Two of these walls, with outer faces 140 mm apart, carry the sensor head of a driverless forklift in front of its mast. Positions are given as (forward of the mounting flange's front face, down from the head plate's underside), in mm.

- Head plate rests on top, reaching forward past 230. With its sensors it weighs about 8 kg, centred 212 forward; allow 3 g of shock.
- Mounting flange: down 0 to 79.
- Cross sheet between the walls: front face 75 forward, down to 255.
- Obstacle scanner between the walls, 132 wide: M5 threads in its sides at (218, 125) and (206, 95).
- A strap under the mast's tie joins the walls with M4 screws at (−25, 203).
- The tie's underside is 75 down, aft of −8. In line with the walls, the moving mast passes aft of −93.
- The sensors' four 5 mm leads cross one wall under the tie, at −21, between 81 and 105 down.
- 300 a year.

Everything lies in one plane, so each wall is a flat laser cutting. Four-millimetre S235 welds easily to the flange, sheet and head plate and takes a tapped M4 hole for the strap. Being flat, the same piece serves both sides.

The top edge runs straight from the flange to 237 mm forward and carries the head plate. Under it a forward arm drops 142 mm to reach the scanner's two screws, with 5.5 mm holes.

Between the arm and the cross sheet the wall is only 55 mm deep, its weakest place. At the sheet, 8 kg at 3 g acts 137 mm further out: 8 × 9.81 × 3 × 137 / 2 / (4 × 55² / 6) = 8 MPa a wall. Stiffness, not strength, justifies the 4 mm.

At the rear the wall passes under the mast's tie to the strap, reaching 40 mm behind the flange face. Its upper edge there slopes away from the tie, to about 60 mm below it, and clears the lowest lead by 5 mm.

The part in build123d (millimetres):

```python
"""A side wall of the sensor head's carrier.

The constants are places in the truck, with x running aft and z up. The part's own origin is at the foot of the cross sheet's
front face (75 forward, 255 down), in the middle of the wall's thickness.
"""

import math
from build123d import *

MAST_TOP = 2720
TIE_T = 50
TOP_TIE_X = 765
TOP_TIE_Z = MAST_TOP - TIE_T
HEAD_PLATE_Z = 2745
COLUMN_X = 682
COLUMN_Z = 2490
COLUMN_T = 4
HEAD_FLANGE_T, HEAD_STRAP = 8, (782, 2542)
TILT_AT, TILT_ANGLE, TILT_SCREWS = (485, 2636), 22, [(5, -56), (38, -56)]
CLEAR = {3: 3.4, 4: 4.5, 5: 5.5, 6: 6.6, 8: 9, 10: 11, 12: 13.5, 16: 17.5}
CUT = Mode.SUBTRACT


def polygon(corners):
    """A face through corners (x, y) or (x, y, radius)."""
    points, runs = [Vector(*c[:2]) for c in corners], []
    for k, (corner, p) in enumerate(zip(corners, points)):
        radius = corner[2] if len(corner) > 2 else 0
        a, b = (points[k - 1] - p).normalized(), (points[(k + 1) % len(points)] - p).normalized()
        half = math.radians(a.get_angle(b)) / 2
        back = radius / math.tan(half)
        crest = p + (a + b).normalized() * (radius / math.sin(half) - radius) if radius else None
        runs.append((p + a * back, crest, p + b * back))
    edges = []
    for (start, crest, end), following in zip(runs, runs[1:] + runs[:1]):
        if crest is not None:
            edges.append(Edge.make_three_point_arc(start, crest, end))
        edges.append(Edge.make_line(end, following[0]))
    face = Face(Wire(edges))
    return face if face.normal_at().Z > 0 else -face


def outline(corners, mode=Mode.ADD):
    add(polygon(corners), mode=mode)


def holes(d, points):
    with Locations(*points):
        Circle(d / 2, mode=CUT)


def shifted(points, dx, dy=0):
    return [(x + dx, y + dy) for x, y in points]


TILT = Location(Plane((TILT_AT[0], 0, TILT_AT[1]), x_dir=(math.sin(math.radians(TILT_ANGLE)), 0, math.cos(math.radians(TILT_ANGLE))),
                      z_dir=(-math.cos(math.radians(TILT_ANGLE)), 0, math.sin(math.radians(TILT_ANGLE)))))
TILT_HOLES = [((p := (TILT * Pos(u, 0, w)).position).X, p.Z) for u, w in TILT_SCREWS]
HEAD_FLANGE_X = TOP_TIE_X - HEAD_FLANGE_T
COLUMN_WAY_Z = 2690

arm_x, arm_z, heel = 520, 2603, HEAD_STRAP[0] + 15
corners = [(arm_x, HEAD_PLATE_Z, 0), (arm_x, arm_z, 10), (arm_x + 42, arm_z, 10), (arm_x + 85, COLUMN_WAY_Z, 20),
           (COLUMN_X, COLUMN_WAY_Z, 10), (COLUMN_X, COLUMN_Z, 0),
           (heel - 35, HEAD_STRAP[1] - 18, 0), (heel, HEAD_STRAP[1] - 18, 4), (heel, TOP_TIE_Z - 60, 10),
           (HEAD_FLANGE_X, TOP_TIE_Z - 15, 0), (HEAD_FLANGE_X, HEAD_PLATE_Z, 0)]
with BuildPart() as part:
    with BuildSketch(Plane.XZ):
        outline([(x - COLUMN_X, z - COLUMN_Z, r) for x, z, r in corners])
        holes(CLEAR[5], shifted(TILT_HOLES, -COLUMN_X, -COLUMN_Z))
        holes(4, shifted([HEAD_STRAP], -COLUMN_X, -COLUMN_Z))
    extrude(amount=COLUMN_T / 2, both=True)

result = part.part
```
